In a robotic mower the cutter's motor housing slides 40 mm up and down through a round tower in the tub, and this piece caps the tower and locates the sliding parts. Origin: the cutter's axis, at the level of four tub bosses that take 4.2 mm screws on a 59 mm radius, at 45° to the axes. The tower's bore is 97 mm and its rim lies 1.6 mm lower. A rubber bellows hangs there by a flange 1.6 mm thick and a cuff 2.5 mm thick, which must be sealed against the bore. The housing is up to 69 mm across. Two 8 mm guide rods stand at (±30, 36); a root striking the cutter puts 110 N sideways on each. The housing slides on them by ears 26 mm long, whose lower ends come down to 10.4 mm above the origin. Slots in the lid, 77 mm above the origin, hold the rods' upper ends with up to 0.35 mm of play to each side. At (0, 47) a height screw turns, standing on this piece with 9 N, with an 18 mm bore in its foot. A click spring is fixed by 2.9 mm screws at (±27, 65) and has 3.1 mm locating holes at (±34, 65). Yearly need: 30,000.

Rods, height screw and click spring must keep their places relative to one another, so one moulding holds them all. PA6-GF30 gives the stiffness. A 3 mm plate with a 71 mm opening lets the housing through.

The bellows is sealed by a ring that hangs 6.1 mm below the plate, into the tower. It is 93 mm across, so it leaves a 2 mm gap for the 2.5 mm cuff, a squeeze of a fifth. The squeeze is radial, so it doesn't depend on how tight the four screws are. A taper at the ring's lower edge leads it into the rubber.

Each rod is pressed into a 7.92 mm hole with a lead-in, in a boss that gives it about 7 mm of grip. The sideways 110 N alone is only 110 / (8 × 7) = 2 MPa on the plastic, but with the housing at its highest it acts 58 mm above the middle of the grip. A boss that had to hold the rod by itself would take 6.4 N m, or 6 × 6400 / (8 × 7²) = 98 MPa more at the ends of the grip, which is too much. The lid's slots prevent that: a rod tilts by 0.35 mm in 73 mm before it rests there, and with its own bending this shifts it 0.02 mm at the ends of the grip, half of the 0.04 mm a side by which it is pressed in. So the bosses hold the rods only with the lid screwed on, and the cutter mustn't run without it. A hollow stub, 17.4 mm across and 6.3 high, centres the height screw. Two 2.9 mm pegs locate the click spring, so its screws only hold it down.

The part in FreeCAD (millimetres):

```python
"""Cutter guide. z is measured from the lawn, so the brief's origin lies at z = GUIDE_Z."""

import math
import FreeCAD as App
import Part
from FreeCAD import Vector

SIDES = (-1, 1)


def pairs(*spots):
    """Each spot and its mirror image across the middle plane."""
    return [(s * x, *rest) for x, *rest in spots for s in SIDES]


def around(radius, angles, centre=(0, 0)):
    return [(centre[0] + radius * math.cos(math.radians(a)), centre[1] + radius * math.sin(math.radians(a))) for a in angles]


LARGE = (4.2, 16, 3.3, 4.8, 8.5)
SMALL = (2.9, 9.5, 2.3, 3.4, 6)
PILOT = 2
CLEAR = 3
BOSS = 4
CORNERS = (45, 135, 225, 315)
WALL = 2.5
PLATE = 3
CUTTER = (0, 80)
CUT_TRAVEL = 40
CUP_R = 33.5
CUP_Z = (76.5, 194)
TOWER_R = 48.5
GUIDE_Z = 117.6
GUIDE_SCREW_R = 59
GLAND_GAP = 2
GLAND_Z = 111.5
ROD_X = 30
ROD_Y = 36
ROD_D = 8
EAR_LENGTH = 26
KNOB = (0, 127)
DETENT_SCREWS = pairs((27, 65))
DETENT_PEGS = pairs((34, 65))


def oblong(x0, x1, y0, y1, radius, z):
    """A closed wire around a rectangle with rounded corners, at height z."""
    centres = ((x1 - radius, y0 + radius), (x1 - radius, y1 - radius), (x0 + radius, y1 - radius), (x0 + radius, y0 + radius))
    arcs = []
    for i, centre in enumerate(centres):
        start = 90 * i - 90
        arcs.append([Vector(x, y, z) for x, y in around(radius, (start, start + 45, start + 90), centre)])
    edges = []
    for arc, after in zip(arcs, arcs[1:] + arcs[:1]):
        edges.append(Part.Arc(*arc).toShape())
        edges.append(Part.LineSegment(arc[-1], after[0]).toShape())
    return Part.Wire(edges)


def profile(*points):
    """A face with (r, z) corners, to revolve about z."""
    corners = [Vector(r, 0, z) for r, z in points]
    return Part.Face(Part.makePolygon(corners + corners[:1]))


def block(x0, x1, y0, y1, radius, z0, z1, draft=1.0):
    """A rounded rectangle drawn from z0 to z1, narrowing by its draft on the way."""
    inset = abs(z1 - z0) * math.tan(math.radians(draft))
    return Part.makeLoft([
        oblong(x0, x1, y0, y1, radius, z0),
        oblong(x0 + inset, x1 - inset, y0 + inset, y1 - inset, radius - inset, z1),
    ], True, True)


def pegs(spots, d, root, tip, draft=1.0):
    """Round bosses or core pins from root to tip, d across at the tip."""
    height = abs(tip - root)
    radius = d / 2 + height * math.tan(math.radians(draft))
    way = Vector(0, 0, math.copysign(1, tip - root))
    if draft:
        return [Part.makeCone(radius, d / 2, height, Vector(x, y, root), way) for x, y in spots]
    return [Part.makeCylinder(d / 2, height, Vector(x, y, root), way) for x, y in spots]


def holes(spots, d, z0, z1):
    return pegs(spots, d, z0, z1, 0)


AXIS = [(0, 0)]
GUIDE_SCREWS, RODS = around(GUIDE_SCREW_R, CORNERS), pairs((ROD_X, ROD_Y))
SCREW_AT = (0, KNOB[1] - CUTTER[1])

top, boss_z, spigot = GUIDE_Z + PLATE, CUP_Z[1] - EAR_LENGTH - CUT_TRAVEL - 0.6, TOWER_R - GLAND_GAP

guide = pegs(AXIS, 2 * TOWER_R + 11, GUIDE_Z, top, 2)[0]
guide = guide.multiFuse(pegs(GUIDE_SCREWS, 13, GUIDE_Z, top, 2) + [block(-38, 38, 35, 71, 5, GUIDE_Z, top, 2)]).removeSplitter()
guide = guide.cut(pegs(AXIS, 2 * CUP_R + 4, top, GUIDE_Z, 2)[0])

ring = profile(
    (spigot - WALL, GUIDE_Z),
    (spigot - WALL + 0.1, GLAND_Z),
    (spigot - 0.9, GLAND_Z),
    (spigot - 0.05, GLAND_Z + 1.5),
    (spigot, GUIDE_Z),
).revolve(Vector(0, 0, 0), Vector(0, 0, 1), 360)
guide = guide.multiFuse(
    [ring]
    + pegs(RODS, ROD_D + 5, top, boss_z)
    + pegs([SCREW_AT], 17.4, top, top + 6.3, 0.8)
    + pegs(DETENT_SCREWS, SMALL[BOSS], GUIDE_Z, GUIDE_Z - 5)
    + pegs(DETENT_PEGS, 2.9, top, top + 2.5)
).removeSplitter()

for tools in (
    holes(RODS, ROD_D - 0.08, boss_z, GUIDE_Z + 2),
    pegs(RODS, ROD_D - 0.08, boss_z, boss_z - 0.6, 45),
    pegs([SCREW_AT], 12.4, top + 6.3, top),
    holes(GUIDE_SCREWS, LARGE[CLEAR], GUIDE_Z, top),
    holes(DETENT_SCREWS, SMALL[PILOT], GUIDE_Z - 5, top),
):
    for tool in tools:
        guide = guide.cut(tool)

result = guide.removeSplitter()
Part.show(result)
```
